- Joins a landing leg to the underside of a drone's 2 mm bottom plate.
- Datum: the point where the leg's axis meets the plate's underside. The leg leans outward by 20 degrees.
- Leg: round tube, 18 mm outside. Its upper end stops 9 mm from the datum, along the axis. An M3 bolt crosses it 30 mm from the datum, in the plane of the lean.
- Plate: four M4 x 8 screws come down through it, 32 mm apart along the drone and 19 mm across.
- Room: just below the plate, an opening in the cover leaves 26 mm to either side of the datum along the drone, and 19 mm outward. Its corner toward the drone's nearer end is cut off at a slant, which leaves 17 mm outward there.
- Load: a hard landing pushes up with 192 N at the skid, 443 mm down the leg.
- Rough use outdoors; legs get replaced.
- 8,000 a year.

The landing force acts 443 x sin 20° = 151 mm outboard, so the seat has to turn 29 N m into the plate. That asks for a deep socket and a wide foot, and at 8,000 a year a die-cast A380 part gives both in one piece.

The socket is 18.1 mm in bore and holds the last 33 mm of the leg. Its wall is about 3 mm thick, and at the socket's floor the bending stress is about 28 MPa.

The foot is 44 x 32 mm and 6 mm thick, with four tapped M4 holes. The screws engage through its full thickness. Under the landing load the inner pair holds about 0.49 kN each.

The part is cast along the leg and parted on its level top face, so the 20 degree lean needs no slide. A chamfer at the mouth guides a new leg in, and a cross hole takes the M3 bolt.

The model, in CadQuery:

```python
"""Leg seat. The origin is the datum. z runs up the leg, so the plate's underside slopes by 20 degrees here, and +y is toward the drone's middle."""

import math
import cadquery as cq

LEAD_IN = 0.5
CLEAR = {3: 3.4, 4: 4.5, 6: 6.6}
LEG_D = 18
LEG_LEAN = 20
SEAT_FLOOR = 9
SEAT_L = 42
SEAT_FLANGE = (44, 30, 6)
SEAT_BOLTS = (32, 19)
SEAT_PIN = 30
FITTING_WALL = 3

SEAT_HOLES = [(x, y) for x in (-SEAT_BOLTS[0] / 2, SEAT_BOLTS[0] / 2) for y in (-SEAT_BOLTS[1] / 2, SEAT_BOLTS[1] / 2)]
LEAN = math.radians(LEG_LEAN)
LEVEL = cq.Plane(origin=(0, 0, 0), xDir=(1, 0, 0), normal=(0, -math.sin(LEAN), math.cos(LEAN)))  # a level plane, seen from a leg
FITTING_R = LEG_D / 2 + FITTING_WALL


def revolved(points):
    """Turns (radius, z) points about Z."""
    return cq.Workplane("XZ").polyline(points).close().revolve(360, (0, 0, 0), (0, 1, 0))


def level_slab(length, y0, y1, thick, radius):
    """A level plate under a leg fitting's top face, with its edges drafted along the leg."""
    width = (y1 - y0) * math.cos(LEAN)
    middle = (y0 + y1) / 2 * math.cos(LEAN)
    lower = cq.Sketch().rect(length - 2, width - 2).vertices().fillet(radius - 1)
    upper = cq.Sketch().rect(length + 2, width + 2).vertices().fillet(radius + 1)
    return (
        cq.Workplane("XY", origin=(0, middle, -40))
        .placeSketch(lower, upper.moved(cq.Location(cq.Vector(0, 0, 80))))
        .loft(ruled=True)
        .intersect(cq.Workplane(LEVEL).rect(100, 100).extrude(-thick))
    )


SEAT_BORE = LEG_D + 0.1

length, width, thick = SEAT_FLANGE

seat = revolved([(0, -SEAT_L), (FITTING_R - 0.3, -SEAT_L), (FITTING_R + 0.7, 8), (0, 8)])
seat = seat.cut(cq.Workplane(LEVEL).rect(100, 100).extrude(50))
seat = seat.union(level_slab(length, -width / 2 - 2, width / 2, thick, 4))

# The bore, with a lead-in for the leg at its lower mouth
seat = seat.cut(
    revolved(
        [
            (0, -SEAT_L),
            (SEAT_BORE / 2 + LEAD_IN, -SEAT_L),
            (SEAT_BORE / 2, LEAD_IN - SEAT_L),
            (SEAT_BORE / 2, -SEAT_FLOOR),
            (6.5, 1.5 - SEAT_FLOOR),
            (6, 8),
            (0, 8),
        ]
    )
)

seat = seat.cut(cq.Workplane(LEVEL).pushPoints(SEAT_HOLES).circle(4 / 2).extrude(-thick))
seat = seat.cut(cq.Workplane("XZ", origin=(0, 0, -SEAT_PIN)).circle(CLEAR[3] / 2).extrude(LEG_D, both=True))

result = seat
```
